The elbow of a desk lamp is a two-part housing between twin-rod arms. This is the front half. The origin is on the elbow's axis in the parting plane: x runs along the upper arm, y up, z forward.

Requirements:
- Hold the upper rod (6 mm, centred at z = 12.7, along +x) so that housing and upper arm turn as one. Its 17 mm eye, bore 8, fills z = 8.1 to 16.6.
- Let the lower arm's eye, the same size, turn at z = 17.4 to 25.9. Its rod, at z = 22, swings from -140° to -35° and must stop there, with up to 3.4 N·m on this half.
- Centre a loose brass washer between the two eyes, at z = 16.6 to 17.4. It is 16.6 mm across, with a bore of 8, and passes the current and the clamp's force from eye to eye.
- Take half of a 55 N spring pull on a 3 mm pin, 27.5 mm out at 205°. A 1.5 mm wire eye swings on the pin in the parting plane.
- Pass an M4 axle, clamped with 330 N, and insulate it from both eyes, which carry 12 V.
- Fit the rear half's pegs, 1.9 mm thick and 2.5 long, at (15, 0) and (-10.6, -4.9).

The half must insulate, and lock the upper arm to the spring's pin. Glass-filled nylon, PA6-GF30, does both in one moulding, gated at the nose's tip and lacquered outside.

The nose reaches 19 mm along the upper rod, which lies in a 6.2 mm groove. Pulling the tail therefore lifts the arm. The groove's floor stays 0.4 mm clear of the rod, so the clamp's force goes through the eye and not the rod.

The upper eye sits on a 2 mm floor, backed by a boss round the axle. One 7.7 mm spigot runs through it and into the floor of the lower eye, and keeps both off the axle. A window in the rim frees the lower rod. Its ends, one of them the nose's lower cheek, are the stops; their strength is to be tested.

The tail is 4 mm thick and cut back 1 mm at the parting, so the closed pair leaves 2 mm for the wire. Two blind 2 mm holes take the pegs. The thick nose is cored from the parting side.

The model, in FreeCAD:

```python
"""Elbow front."""

import FreeCAD as App
import Part
from FreeCAD import Vector
from math import atan2, cos, degrees, radians, sin, sqrt, tan

ELBOW_SWING = (-140, -35)
ROD_D = 6
EYE_H = 8.5
ROD_Z = 4.6
EYE_FLOOR = 1.5
RING_T = 0.8
BARREL_D = 21.5
POCKET_D = 17.4
DRAFT = 0.6
SPIGOT_D, SPIGOT_GAP, AXLE_HOLE_D, BOSS_D, WALL, ROD_GROOVE_W, ROD_GROOVE_GAP = 7.7, 0.4, 4.3, 8, 2, 6.2, 0.3
WRIST_FACE = 7.3
UPPER_EYE = WRIST_FACE + RING_T
SHOULDER_FACE = UPPER_EYE + EYE_H
LOWER_EYE = SHOULDER_FACE + RING_T
HOOK_SLOT = 1
TAIL_L, TAIL_ANGLE, TAIL_HALF, TAIL_ROOT, LUG_R, PIN_D = 27.5, 205, 4, 9.5, 4, 3
NOSE_L, NOSE_TOP, NOSE_BOTTOM = 19, 4.5, 8
PEG_L = 2.5
PEG_HOLE_D = 2
PEG_BOSS_D = 4
NOSE_PEG = 15
TAIL_PEG = 11.7

ORIGIN, UP = Vector(0, 0, 0), Vector(0, 0, 1)


def polar(r, angle):
    return r * cos(radians(angle)), r * sin(radians(angle))


def drafted_disc(r, height, draft, base=ORIGIN, axis=UP):
    """A disc that narrows along its axis by the draft."""
    return Part.makeCone(r, r - height * tan(radians(draft)), height, base, axis)


def drafted_prism(corners, height, draft, z=0):
    """A prism that narrows upwards by the draft.

    The corners of its convex outline run counterclockwise, each as (x, y, radius)
    of the circle that rounds it; a sharp corner has radius 0.
    """
    narrowing = height * tan(radians(draft))
    count = len(corners)
    centres = [Vector(x, y, z) for x, y, _ in corners]
    radii = [r for _, _, r in corners]

    # outward normals of the sides, each from its corner to the next
    normals = []
    for i in range(count):
        j = (i + 1) % count
        side = centres[j] - centres[i]
        lean = (radii[i] - radii[j]) / side.Length
        side.normalize()
        normals.append(Vector(side.y, -side.x, 0) * sqrt(1 - lean**2) + side * lean)

    faces, arcs, ends = [], [], []
    for i in range(count):
        before, after = normals[i - 1], normals[i]
        low, high = centres[i], centres[i] + Vector(0, 0, height)
        r = radii[i]
        if r:
            r_top = r - narrowing
            start = degrees(atan2(before.y, before.x))
            sweep = degrees(before.getAngle(after))
            arcs.append((
                Part.makeCircle(r, low, UP, start, start + sweep),
                Part.makeCircle(r_top, high, UP, start, start + sweep),
            ))
            edge = Part.makeLine(low + before * r, high + before * r_top)
            faces.append(edge.revolve(low, UP, sweep))
            ends.append((low + before * r, high + before * r_top, low + after * r, high + after * r_top))
        else:
            high = high - (before + after) * (narrowing / (1 + before.dot(after)))
            arcs.append(())
            ends.append((low, high, low, high))

    # each side, then the arc that follows it
    bottom, top = [], []
    for i in range(count):
        a, b = ends[i - 1][2:]
        c, d = ends[i][:2]
        faces.append(Part.Face(Part.makePolygon([a, c, d, b, a])))
        bottom.append(Part.makeLine(a, c))
        top.append(Part.makeLine(b, d))
        if arcs[i]:
            bottom.append(arcs[i][0])
            top.append(arcs[i][1])

    faces += [Part.Face(Part.Wire(bottom)), Part.Face(Part.Wire(top))]
    return Part.makeSolid(Part.Shell(faces))


def barrel(rim, d=BARREL_D):
    return drafted_disc(d / 2, rim, DRAFT)


def hollow(face, d=BARREL_D):
    height = face - WALL
    core = drafted_disc(d / 2 - WALL, height, DRAFT)
    rim = [e for e in core.Edges if e.BoundBox.ZMin > height - 0.01]
    return core.makeFillet(0.6, rim)


def boss(face):
    """Runs round the axle, and with the barrel's wall carries the floor on which the eyes bear."""
    return drafted_disc(BOSS_D / 2, face, -DRAFT)


def eye_pocket(face, eye, swing):
    """Room for the eyes round a spigot, the axle's hole, and the window whose ends stop the rod of the eye at that height."""
    pocket = drafted_disc(POCKET_D / 2, eye - face + EYE_H + 1, -DRAFT, Vector(0, 0, face))
    window = drafted_prism(
        [
            (x, y, ROD_D / 2)
            for x, y in [(0, 0), *[polar(40, a) for a in (swing[0], sum(swing) / 2, swing[1])]]
        ],
        EYE_H + 1,
        -DRAFT,
        eye,
    )
    spigot = drafted_disc(
        SPIGOT_D / 2,
        eye + EYE_FLOOR - face,
        -DRAFT,
        Vector(0, 0, eye + EYE_FLOOR - SPIGOT_GAP),
        Vector(0, 0, -1),
    )
    axle_hole = drafted_disc(AXLE_HOLE_D / 2, eye + EYE_H, -DRAFT)
    return pocket.fuse(window).cut(spigot).fuse(axle_hole)


def elbow_room():
    """What the core forms: the hollows of barrel and nose, and the slot for the hook wire."""
    end, rib = NOSE_L - WALL, PEG_BOSS_D / 2
    height = UPPER_EYE - WALL
    nose = drafted_prism(
        [
            (2.5, -8.2, 0),
            (end, WALL - NOSE_BOTTOM - 0.4, 0),
            (end, NOSE_TOP - WALL + 0.6, 0),
            (3, 8, 0),
        ],
        height,
        1,
    )
    # a rib carries the peg
    peg_rib = drafted_prism([(NOSE_PEG, 0, rib), (NOSE_L, -rib, 0), (NOSE_L, rib, 0)], height, -1)
    nose = nose.cut(peg_rib)
    # cores out the nose's lower cheek
    cheek = drafted_prism([(10.1, -5.6, 1.1), (12.9, -5.6, 1.1)], UPPER_EYE + ROD_Z, 1)
    hook_slot = drafted_prism(
        [
            (TAIL_L - 13, -11, 0),
            (TAIL_L + 7, -11, 0),
            (TAIL_L + 7, 11, 0),
            (TAIL_L - 13, 11, 0),
        ],
        HOOK_SLOT,
        1,
    )
    hook_slot.rotate(ORIGIN, UP, TAIL_ANGLE)
    return hollow(UPPER_EYE).fuse(nose).cut(boss(UPPER_EYE)).fuse(cheek).fuse(hook_slot)


def elbow_half():
    """The upper rod lies in the nose's groove, so that the tail lifts the upper arm; the groove's lower cheek stops the fold."""
    rim = LOWER_EYE + EYE_H
    fillet = 0.8
    # from the nose's end corners to the centres of their fillets
    low = fillet * tan(atan2(NOSE_L - 2.5, 10.3 - NOSE_BOTTOM) / 2)
    high = fillet * tan(atan2(NOSE_L - 3.5, 10 - NOSE_TOP) / 2)
    nose = drafted_prism(
        [
            (2.5, -10.3, 0),
            (NOSE_L - fillet, low - NOSE_BOTTOM, fillet),
            (NOSE_L - fillet, NOSE_TOP - high, fillet),
            (3.5, 10, 0),
        ],
        rim,
        DRAFT,
    )

    tail = drafted_prism(
        [
            (0, -TAIL_ROOT, 0),
            (TAIL_L + 0.8, 0.1 - LUG_R, 0),
            (TAIL_L + 0.8, LUG_R - 0.1, 0),
            (0, TAIL_ROOT, 0),
        ],
        TAIL_HALF,
        1,
    )
    tail.rotate(ORIGIN, UP, TAIL_ANGLE)
    pin = polar(TAIL_L, TAIL_ANGLE)
    lug = drafted_disc(LUG_R, TAIL_HALF, 1, Vector(*pin, 0))

    z, r, flare = UPPER_EYE + ROD_Z - ROD_GROOVE_GAP, ROD_GROOVE_W / 2, 0.15
    x = POCKET_D / 2 - 1
    groove_bottom = Part.Arc(Vector(x, -r, z), Vector(x, 0, z - r), Vector(x, r, z)).toShape()
    groove_sides = Part.makePolygon([
        Vector(x, r, z),
        Vector(x, r + flare, rim + 1),
        Vector(x, -r - flare, rim + 1),
        Vector(x, -r, z),
    ])
    groove = Part.Face(Part.Wire([groove_bottom, *groove_sides.Edges])).extrude(Vector(NOSE_L, 0, 0))
    pin_hole = Part.makeCylinder(PIN_D / 2, rim + 2, Vector(*pin, -1))
    return (
        barrel(rim)
        .fuse(nose)
        .fuse(tail.fuse(lug))
        .cut(groove)
        .cut(elbow_room())
        .cut(eye_pocket(UPPER_EYE, LOWER_EYE, ELBOW_SWING))
        .cut(pin_hole)
    )


ELBOW_PEGS = [(NOSE_PEG, 0), polar(TAIL_PEG, TAIL_ANGLE)]
half = elbow_half()
peg_holes = [Part.makeCylinder(PEG_HOLE_D / 2, PEG_L + 0.5, Vector(x, y, 0)) for x, y in ELBOW_PEGS]

result = half.cut(peg_holes).removeSplitter()
Part.show(result)
```
